A pinion is needed for the brush motor of a robot vacuum. The motor's plain steel shaft is 2.3 mm across and ends 12 mm from the motor's face, which is the datum. The pinion drives a nylon gear of 60 teeth, module 0.5, without profile shift, whose axis is 19 mm away and whose teeth lie between 8.2 and 12 mm. The motor's boss rises to 2 mm, and a cover closes the case at 13.5 mm. The shaft runs at about 8,000 rpm, and a jam puts 28 mN m on it before the controller cuts in. The case is closed and greased. We build 30,000 robots a year with one such motor each.

The 19 mm centre distance calls for 76 teeth in all at module 0.5, so the pinion has 16.

At this size and speed I want metal. A plastic bore would creep and slip on a plain shaft. Free-cutting brass C360 turns and hobs quickly from bar, and runs well against nylon.

The pinion is 4.8 mm long and sits flush with the shaft's end, from 7.2 to 12 mm. It therefore covers the gear's whole 3.8 mm face, with 1 mm to spare toward the motor.

The bore is 2.28 mm, a press fit of 0.02 mm. Little grip is needed: a pressure of 10 MPa with friction of 0.15 already holds 10 x 0.15 x π x 2.3² x 4.8/2 = 60 mN m, twice the jam torque. Between bore and tooth roots 2.2 mm of brass remains. In a jam the tooth force is 28/4 = 7 N.

The part in FreeCAD (millimetres):

```python
"""Roller pinion. Its end toward the motor is at z = 0, which lies 7.2 from the motor's face."""

import math
import FreeCAD as App
import Part
from FreeCAD import Vector

BACKLASH = 0.05  # off each tooth
PINION_W = 4.8
ROLLER_SHAFT_D = 2.3
PINION_PRESS = 0.02
ROLLER_STAGES = [(0.5, 16, 60), (0.8, 20, 33)]


def polar(r, angle):
    return Vector(r * math.cos(math.radians(angle)), r * math.sin(math.radians(angle)), 0)


def tan(angle):
    return math.tan(math.radians(angle))


def pin(d, z0, z1):
    return Part.makeCylinder(d / 2, z1 - z0, Vector(0, 0, z0))


def gear(module, teeth, shift=0):
    """Involute spur gear, 20 degrees, with a tooth on +x."""
    pitch = module * teeth / 2
    base, tip, root = pitch * math.cos(math.radians(20)), pitch + module * (1 + shift), pitch - module * (1.25 - shift)
    involute = lambda r: math.degrees(math.tan(a := math.acos(min(base / r, 1))) - a)
    half = lambda r: math.degrees((module * (math.pi / 2 + 2 * shift * tan(20)) - BACKLASH) / (2 * pitch)) + involute(pitch) - involute(r)
    start = base if base > root + 0.1 * module else root
    radii = [start + (tip - start) * t for t in (0, 0.15, 0.4, 0.7, 1)]
    edges = []
    for k in range(teeth):
        mid, step = 360 * k / teeth, 360 / teeth
        for side in (-1, 1):
            flank = Part.BSplineCurve()
            flank.interpolate([polar(r, mid + side * half(r)) for r in radii])
            edges.append(flank.toShape())
            if start > root:
                edges.append(Part.LineSegment(polar(root, mid + side * half(start)), polar(start, mid + side * half(start))).toShape())
        edges.append(Part.Arc(*[polar(tip, mid + t * half(tip)) for t in (-1, 0, 1)]).toShape())
        edges.append(Part.Arc(polar(root, mid + half(start)), polar(root, mid + step / 2), polar(root, mid + step - half(start))).toShape())
    return Part.Face(Part.Wire(Part.sortEdges(edges)[0]))


module, count, _ = ROLLER_STAGES[0]
pinion = gear(module, count).extrude(Vector(0, 0, PINION_W))
pinion = pinion.cut(pin(ROLLER_SHAFT_D - PINION_PRESS, -1, 10))

result = pinion
Part.show(result)
```
